Design the cover that closes the opening under the nose of a mini quadcopter.
- Datum: floor z = 0, centreline x = 0, nose toward −y.
- The opening in the lower shell runs from y = −27.2 to the battery's front at y = −16.15, with its upper edge at z = 8.1. The outside continues a crowned belly whose lowest line is z = 3.7.
- At x = 0 the battery's front has a relief for a gate's vestige, 0.6 mm deep and about 3.5 mm wide, from z = 6.8 upward.
- Inside, two shelves of the shell at (±11.3, −19.4) span z = 9.6 to 10.9. Each has a 3.2 mm recess, 0.3 mm deep, below and a 1.6 mm hole.
- A video module, 0.8 mm thick, lies on the shelves. It gives off up to 0.9 W and needs air. Its 1.4 × 5 mm screws come down through the shelves' holes.
- A 0.5 mm aerial wire ends low at x = −11.2, y = −25.2.
- A thumb may press with 10 N.
- 200,000 a year.

The screws come from inside, so the belly can stay free of screw holes. I make the cover as an ABS moulding with a 1 mm skin and a gap of about 0.1 mm to the shell.

Two 3.1 mm bosses rise into the recesses under the shelves, which locate the cover and carry a thumb's push into the shell. Each has a 1.1 mm pilot. A 5 mm screw through module and shelf bites about 3.2 mm.

Nine 1.3 mm vents lie under the module in a 4 × 2.5 mm grid. Together they open 12 mm², and each is small enough to keep the skin stiff.

A small scoop on the outside takes the end of the aerial through a 1.1 mm wide channel. The rear wall is hidden against the battery, so the mould's gate goes there and leaves no mark outside. It must sit at x = 0 and above z = 6.8, opposite the battery's relief, because elsewhere its vestige has only 0.1 mm of room. The walls have 0.6° of draft.

The part in FreeCAD (millimetres):

```python
"""Belly cover."""

import math
import FreeCAD as App
import Part
from FreeCAD import Vector

ARC = "arc"  # marks a point as the middle of an arc between its neighbours
WALL = 1.0
GAP = 0.1
FINE_DRAFT = 0.6
SEAM = 18.0  # where the upper and lower shells meet
PILOT = 1.1
PLAN = [(0, -37.1, ARC), (8.8, -35.6), (12.2, -32.4, ARC), (16.2, -30.3), (15.6, 0, ARC), (14.0, 31.8), (5.8, 39.0)]
KEEL, KEEL_PLAN = 3.0, [(0, -35.6, ARC), (8.5, -34.2), (11.9, -31.0, ARC), (15.7, -28.7), (15.2, 0, ARC), (13.6, 31.6), (10.0, 34.4)]
BELLY, BELLY_Z, BELLY_R = [(-38, 14.0), (0, 13.4), (40, 11.4)], 3.7, 52.0
COVER_FRONT = -27.2
COVER_TOP = 8.1
BAY_FRONT = -16.2
VENT_D, VENT_PITCH, VENT_Y = 1.3, (4.0, 2.5), -22.2
AERIAL_SCOOP, AERIAL_X, AERIAL_Y = [(0, 2.9), (0.4, 2.9), (1.25, 3.3, ARC), (1.6, 4.2), (1.65, 5.6)], -11.2, (-25.2, -21.4)
VIDEO_AT = (0, -22.4, 10.9)
VIDEO_SCREWS = [(11.3, -19.4), (-11.3, -19.4)]
EAR = 1.3
EAR_PILOT = 0.3


def tan(degrees):
    return math.tan(math.radians(degrees))


def both(half):
    """A whole outline from its left half."""
    ends = [p for p in half if p[0] or len(p) > 2]
    return ends + [(-p[0], *p[1:]) for p in reversed(half) if p[0]]


def shifted(points, inset):
    """The outline's points, moved inward."""
    corners = [Vector(p[0], p[1], 0) for p in points]
    hand = math.copysign(1, sum(a.cross(b).z for a, b in zip(corners, corners[1:] + corners[:1])))
    out = []
    for k, p in enumerate(corners):
        a, b = (Vector(0, 0, hand).cross(d).normalize() for d in (p - corners[k - 1], corners[(k + 1) % len(corners)] - p))
        out.append(p + (a + b) * (inset / (1 + a.dot(b))))
    return out


def level(z):
    return App.Placement(Vector(0, 0, z), App.Rotation())


def station(y):
    """The plane across the body at y, with sketch axes x and z."""
    return App.Placement(Vector(0, y, 0), App.Rotation(Vector(1, 0, 0), 90))


def outline(points, plane, inset=0.0):
    """A wire of lines and arcs through the points."""
    spots = [plane.multVec(p) for p in shifted(points, inset)]
    count = len(points)
    edges = []
    for k in range(count):
        if len(points[k]) > 2:
            continue
        a, b = (k + 1) % count, (k + 2) % count
        if len(points[a]) == 2:
            edges.append(Part.LineSegment(spots[k], spots[a]).toShape())
        else:
            edges.append(Part.Arc(spots[k], spots[a], spots[b]).toShape())
    return Part.Wire(edges)


def block(x0, x1, y0, y1, z0, z1, draft=0.0):
    """A block that narrows from z0 to z1."""
    points = [(x0, y0), (x1, y0), (x1, y1), (x0, y1)]
    return Part.makeLoft([outline(points, level(z0)), outline(points, level(z1), abs(z1 - z0) * tan(draft))], True, True)


def belly_height(x):
    return BELLY_Z + BELLY_R - math.sqrt(BELLY_R**2 - x**2)


def belly(wall=0.0):
    """The crowned and chamfered underside."""
    sections = []
    for y, x in BELLY:
        corner, z = x - 0.65 * wall, belly_height(x) + 0.85 * wall
        half = [(0, BELLY_Z + wall, ARC), (corner, z), (corner + 6, z + 6), (corner + 6, 21)]
        sections.append(outline(both(half), station(y)))
    return Part.makeLoft(sections, True, False)


def lower_skin(wall=0.0):
    """The body below the seam; with a wall, the room inside it."""
    sides = Part.makeLoft([outline(both(PLAN), level(SEAM), wall), outline(both(KEEL_PLAN), level(KEEL), wall)], True, True)
    return sides.common(belly(wall))


def aerial_channel():
    return block(AERIAL_X - 0.55, AERIAL_X + 0.55, AERIAL_Y[0] - 1.0, AERIAL_Y[1] - 1.0, 8, 4.0, FINE_DRAFT)


def make_belly_cover():
    rear = BAY_FRONT - GAP / 2
    room = lower_skin(WALL).cut(block(-20, 20, rear - WALL - GAP, 45, 0, 25, FINE_DRAFT))
    cover = lower_skin().common(block(-20, 20, COVER_FRONT + GAP, rear, COVER_TOP - GAP, 0, FINE_DRAFT))
    cover = cover.cut(room)

    vents = [
        Part.makeCylinder(VENT_D / 2, 3, Vector(i * VENT_PITCH[0], VENT_Y + j * VENT_PITCH[1], KEEL))
        for i in (-1, 0, 1)
        for j in (-1, 0, 1)
    ]
    cover = cover.cut(vents)

    # The scoop in which the Wi-Fi aerial ends
    profile = outline([(p[0] + AERIAL_X, *p[1:]) for p in both(AERIAL_SCOOP)], station(AERIAL_Y[0]))
    scoop = Part.Face(profile).extrude(Vector(0, AERIAL_Y[1] - AERIAL_Y[0], 0))
    cover = cover.fuse(scoop).cut(aerial_channel())

    top = VIDEO_AT[2] - EAR + EAR_PILOT
    for x, y in VIDEO_SCREWS:
        height = top - 5.5
        boss = Part.makeCone(3.1 / 2, 3.1 / 2 - height * tan(FINE_DRAFT), height, Vector(x, y, 5.5))
        pilot = Part.makeCylinder(PILOT / 2, top + 1 - 6.1, Vector(x, y, 6.1))
        cover = cover.fuse(boss).cut(pilot)
    return cover.removeSplitter()


result = make_belly_cover()
Part.show(result)
```
